Forty loose pins line the inside of our reducer's housing, and two hardened discs roll against them. With 4,000 units a year, that's 160,000 pins.

Each pin lies in a reamed half-round groove, 6.000 mm in diameter. Measured from one end of the groove, the bearing rings that close it stand at 0 and 18.3 mm. The discs, 9 mm wide each, run from 0.1 to 9.1 and from 9.2 to 18.2. A disc presses on a pin with up to about 2 kN, and the pin should be free to turn. Any slack in the groove shows up as backlash at the robot's arm, so it must be no more than a few microns. Pins are slid in endways after the discs are in place. Everything runs in grease.

A plain cylinder is enough, because groove, discs and bearing rings hold it on every side. At this quantity it is made as a bearing roller is: cut and upset from 100Cr6 wire, hardened through to 61 HRC and ground centreless.

The diameter is 5.998 mm, which leaves 0.002 mm in the groove: free to turn, with little backlash. Grinding alone won't hit that for every groove, so pins are sorted in steps of 0.001 mm and picked for each housing.

A length of 18 mm leaves 0.3 mm between the bearing rings, so the pin is never clamped, and it backs nearly the full width of both discs. Chamfers of 0.5 mm at both ends lead it in past the discs. The pressure in the groove is about 2,000 N / (6 × 9 mm) = 37 MPa.

CAD program (CadQuery, mm):

```python
"""Ring pin."""

import cadquery as cq

edge = 0.5  # broken edges and lead-ins
pin_groove_d = 6  # reamed, and the bearing seats ground true to them
pin_d = pin_groove_d - 0.002  # sorted in steps of 0.001, and picked for each ring and its discs; free to turn in its groove
disc_t = 9
pin_length = 2 * disc_t

pin = (
    cq.Workplane("XY")
    .circle(pin_d / 2)
    .extrude(pin_length)
    .edges("%CIRCLE")
    .chamfer(edge)
)

result = pin
```
